- The foot of a robot arm: it carries the first joint and lets the supply cable in.
- Datum: centre of the mounting face, z up.
- Below: slotted rails take four M8 on a 120 mm square. Their slots are 12.5 mm deep. Two 8 mm locating pins at (±78, 20) stand 11 mm high, each with a collar 11 mm across and 2.5 mm high at its foot.
- Above, at z = 81: a joint 150 mm across, with a spigot of 70 x 3 mm. Twelve M5 screws on a 132 mm circle come down 8 mm into this part, with a 3 mm dowel on the same circle.
- The M8 heads must be reached from above with the joint in place.
- A 2.5 mm plate closes the underside and must stay out of the bolted joint.
- A 10 mm cable leaves at the side, low down, and needs a clip and an earth point inside. A second earth screw, M4, sits outside near the cable.
- Load: 650 N m tilting, in an emergency stop.
- Coolant mist and knocks; 1,500 a year.

A hollow, flared foot with many bosses suits gravity die casting in A356-T6, with 2° of draft (1° in the bolt pockets) and walls of about 7 mm. It is machined and then painted.

The foot is 190 mm across. Its bolts lie 84.9 mm from the centre, so their 13 mm heads clear the joint above by 84.9 − 6.5 − 75 = 3.4 mm. Open pockets lead the key down to them. The metal under each head is 18 mm thick, so an M8 x 30 reaches 12 mm into the 12.5 mm slot.

The top is 13 mm thick. The M5 core holes are 10.6 mm deep and stay blind. Tilting loads each screw with 4 x 650 / (12 x 0.132) = 1.6 kN.

The rim and four bolt pads are faced in one cut and carry the load. A 3 mm recess between them takes the closing plate, 0.5 mm clear of the rails. Bosses hold the pin holes, and two posts take cable clip and earth.

The part in CadQuery (millimetres):

```python
"""Base. It stands on its rim and four bolt pads, faced in one cut. The cover lies 0.5 above them, out of the bolted joint."""

import math
import cadquery as cq

SHOULDER_HEIGHT = 180
PITCH = {2.5: 0.45, 3: 0.5, 4: 0.7, 5: 0.8, 6: 1, 8: 1.25}
CLEAR = {2.5: 2.9, 3: 3.4, 4: 4.5, 5: 5.5, 6: 6.6, 8: 9}
SINK = {2.5: 5, 3: 6, 4: 8, 5: 10, 6: 11, 8: 15}
LEAD_IN = 0.5
MARK_D, MARK_L, MARK_DEEP = 1.5, 3, 0.6  # zero marks at the seams
RING_SCREWS, DOWEL_D, DOWEL_IN = 12, 3, 5

LARGE_D = 150  # housing
LARGE_LOW = 99  # seam to branch axis
RING_PCD, RING_M, RING_SCREW_L, RING_TOP = 132, 5, 45, 37
RING_GRIP = RING_SCREW_L - RING_TOP
PILOT = 70

FOOT_D, FOOT_H, BASE_NECK = 190, 19, 7
BASE_H = SHOULDER_HEIGHT - LARGE_LOW
FOOT_BOLT_SQUARE, FOOT_SEAT = 120, 18  # four M8 on a circle of 170
POCKET_R, POCKET_HALF = 8.5, 21
BASE_WALL, BASE_TOP_T, DRAFT = 7, 13, 2
RECESS_ACROSS, RECESS_DEEP, RECESS_CORNER, BOLT_PAD = 185, 3, 6, 2  # the cover's recess leaves a pad under each foot bolt
COVER_T = 2.5
COVER_SCREW_L = 8
COVER_SCREW_R, COVER_SCREW_WAYS, COVER_BOSS = 85, (75, 190, 270, 350), 10
CABLE_Z = 10.5
GROMMET_D = 13
EARTH_WAY = 110
FOOT_PINS = [(-78, 20), (78, 20)]
FOOT_PIN_D = 8
FOOT_PIN_IN = 8
FOOT_PIN_BOSS = 18
POST_D, POST_Z, CLIP_POST, EARTH_POST = 13, 17.8, (13, 54), (-26, 48)


def polar(r, angle):
    return r * math.cos(math.radians(angle)), r * math.sin(math.radians(angle))


def bolt_circle(pcd, count):
    """Even places on a circle; they straddle the x axis."""
    return [polar(pcd / 2, (k + 0.5) * 360 / count) for k in range(count)]


def radial(r, angle, z):
    """The plane that faces outward at that place, with its x up."""
    return cq.Plane(origin=(*polar(r, angle), z), xDir=(0, 0, 1), normal=(*polar(1, angle), 0))


def chamfered(profile):
    """Corners (diameter, z) of a closed profile; a third number chamfers that corner."""
    corners = []
    for k, (d, z, *size) in enumerate(profile):
        if not size:
            corners.append((d, z))
            continue
        for other in (profile[k - 1], profile[(k + 1) % len(profile)]):
            share = size[0] / math.hypot((other[0] - d) / 2, other[1] - z)
            corners.append((d + (other[0] - d) * share, z + (other[1] - z) * share))
    return corners


def revolved(profile):
    points = [(d / 2, z) for d, z in chamfered(profile)]
    return cq.Workplane("XZ").polyline(points).close().revolve(360, (0, 0, 0), (0, 1, 0))


def drill(part, face, spots, d, depth):
    """Holes into the part, from a plane that faces out of it."""
    return part.cut(cq.Workplane(face).pushPoints(spots).circle(d / 2).extrude(-depth))


def tap_depths(m, grip):
    """Depth of thread and of core hole for a screw that goes in by grip."""
    return round(grip + 1.6 * PITCH[m], 1), round(grip + 3.3 * PITCH[m], 1)


def tap(part, face, spots, m, grip):
    thread, core = tap_depths(m, grip)
    part = drill(part, face, spots, m, thread)
    return drill(part, face, spots, m - PITCH[m], core)


def upward(z):
    return cq.Plane(origin=(0, 0, z), xDir=(1, 0, 0), normal=(0, 0, 1))


def downward(z):
    """The underside at z; its y is the part's -y."""
    return cq.Plane(origin=(0, 0, z), xDir=(1, 0, 0), normal=(0, 0, -1))


def mark_spot(d, angle=90):
    return [polar((d + MARK_D) / 2 - MARK_DEEP, angle)]


def dowel_hole(part, face, pcd):
    spot = [(0, pcd / 2)]
    part = drill(part, face, spot, DOWEL_D, DOWEL_IN + 0.5)
    return drill(part, face, spot, DOWEL_D - 0.2, DOWEL_IN + 1.5)


def joint_face(part, face, d, pcd, m, grip):
    """Screw ring, dowel hole and zero mark of a face that carries the next joint or link."""
    part = tap(part, face, bolt_circle(pcd, RING_SCREWS), m, grip)
    part = dowel_hole(part, face, pcd)
    return drill(part, face, mark_spot(d), MARK_D, MARK_L)


FOOT_BOLT_R = FOOT_BOLT_SQUARE / math.sqrt(2)
FOOT_BOLTS = bolt_circle(2 * FOOT_BOLT_R, 4)
COVER_SCREWS = [polar(COVER_SCREW_R, -angle) for angle in COVER_SCREW_WAYS]  # seen from below


def pocket_outline(z, grow):
    """The rounded vee round a foot bolt."""
    r, flare, reach = POCKET_R + grow, math.atan2(POCKET_HALF - POCKET_R, FOOT_D / 2 - FOOT_BOLT_R + POCKET_R), 45
    x, y = FOOT_BOLT_R - r * math.sin(flare), r * math.cos(flare)
    far = (x + reach * math.cos(flare), y + reach * math.sin(flare))
    return (
        cq.Workplane(upward(z))
        .moveTo(x, y)
        .threePointArc((FOOT_BOLT_R - r, 0), (x, -y))
        .lineTo(far[0], -far[1])
        .lineTo(*far)
        .close()
    )


def drafted_vee(low, high):
    return cq.Workplane(obj=cq.Solid.makeLoft([low.val(), high.val()]))


def cut_at_bolts(part, tool):
    for angle in (45, 135, 225, 315):
        part = part.cut(tool.rotate((0, 0, 0), (0, 0, 1), angle))
    return part


def base_casting():
    lean, roof = math.tan(math.radians(DRAFT)), BASE_H - BASE_TOP_T
    pocket = drafted_vee(pocket_outline(FOOT_H + 0.5, 0), pocket_outline(BASE_H, lean * (BASE_H - FOOT_H) / 2))
    boss = drafted_vee(pocket_outline(-5, BASE_WALL - 2), pocket_outline(BASE_H, BASE_WALL - 2 + lean * BASE_H))

    room = revolved([
        (0, -4),
        (FOOT_D - 2 * BASE_WALL, -4),
        (FOOT_D - 2 * BASE_WALL - 2, FOOT_H),
        (LARGE_D - 2 * BASE_WALL + 3, roof, 3),
        (0, roof),
    ])
    room = cut_at_bolts(room, boss)
    posts = [(*spot, POST_Z, POST_D) for spot in (CLIP_POST, EARTH_POST)]
    posts += [(*spot, -5, FOOT_PIN_BOSS) for spot in FOOT_PINS]
    posts += [(x, -y, -5, COVER_BOSS) for x, y in COVER_SCREWS]
    for x, y, z, d in posts:
        room = room.cut(cq.Workplane(obj=cq.Solid.makeCone(d / 2, d / 2 + lean * BASE_H, BASE_H, cq.Vector(x, y, z))))

    neck = LARGE_D + 2 * lean * BASE_NECK
    casting = revolved([
        (0, 0),
        (FOOT_D, 0),
        (FOOT_D - 2 * lean * FOOT_H, FOOT_H),
        (neck, BASE_H - BASE_NECK),
        (LARGE_D, BASE_H),
        (0, BASE_H),
    ])
    return cut_at_bolts(casting.cut(room), pocket)


def cover_recess():
    """The cover's recess, which runs round the bolts' pads"""
    pad = pocket_outline(0, BOLT_PAD).extrude(RECESS_DEEP)
    recess = cut_at_bolts(cq.Workplane("XY").circle(RECESS_ACROSS / 2).extrude(RECESS_DEEP), pad)
    return (
        recess.edges("|Z")
        .filter(lambda e: math.hypot(e.Center().x, e.Center().y) > RECESS_ACROSS / 2 - 0.1 and abs(e.Center().y) > 1)
        .fillet(RECESS_CORNER)
    )


base = base_casting()
base = base.cut(revolved([
    (0, BASE_H),
    (PILOT + 2 * LEAD_IN, BASE_H),
    (PILOT, BASE_H - LEAD_IN),
    (PILOT, BASE_H - BASE_TOP_T - 1),
    (0, BASE_H - BASE_TOP_T - 1),
]))
base = joint_face(base, upward(BASE_H), LARGE_D, RING_PCD, RING_M, RING_GRIP)
base = drill(base, upward(FOOT_H + 1), FOOT_BOLTS, SINK[8], FOOT_H + 1 - FOOT_SEAT)
base = drill(base, upward(FOOT_SEAT), FOOT_BOLTS, CLEAR[8], FOOT_SEAT)
base = base.cut(cover_recess())
base = tap(base, downward(RECESS_DEEP), COVER_SCREWS, 3, COVER_SCREW_L - COVER_T)
for d, depth in ((FOOT_PIN_D, FOOT_PIN_IN + 1), (FOOT_PIN_D - 0.2, FOOT_PIN_IN + 2)):  # 8 H7
    base = drill(base, downward(RECESS_DEEP), [(x, -y) for x, y in FOOT_PINS], d, depth)
base = tap(base, downward(POST_Z), [(x, -y) for x, y in (CLIP_POST, EARTH_POST)], 4, 9)
base = drill(base, radial(FOOT_D / 2, 90, CABLE_Z), [(0, 0)], GROMMET_D, 2 * BASE_WALL)
base = drill(base, radial(FOOT_D / 2, EARTH_WAY, CABLE_Z), [(0, 0)], 4, 2 * BASE_WALL)
base = drill(base, radial(FOOT_D / 2, EARTH_WAY, CABLE_Z), [(0, 0)], SINK[5], 1)

result = base
```
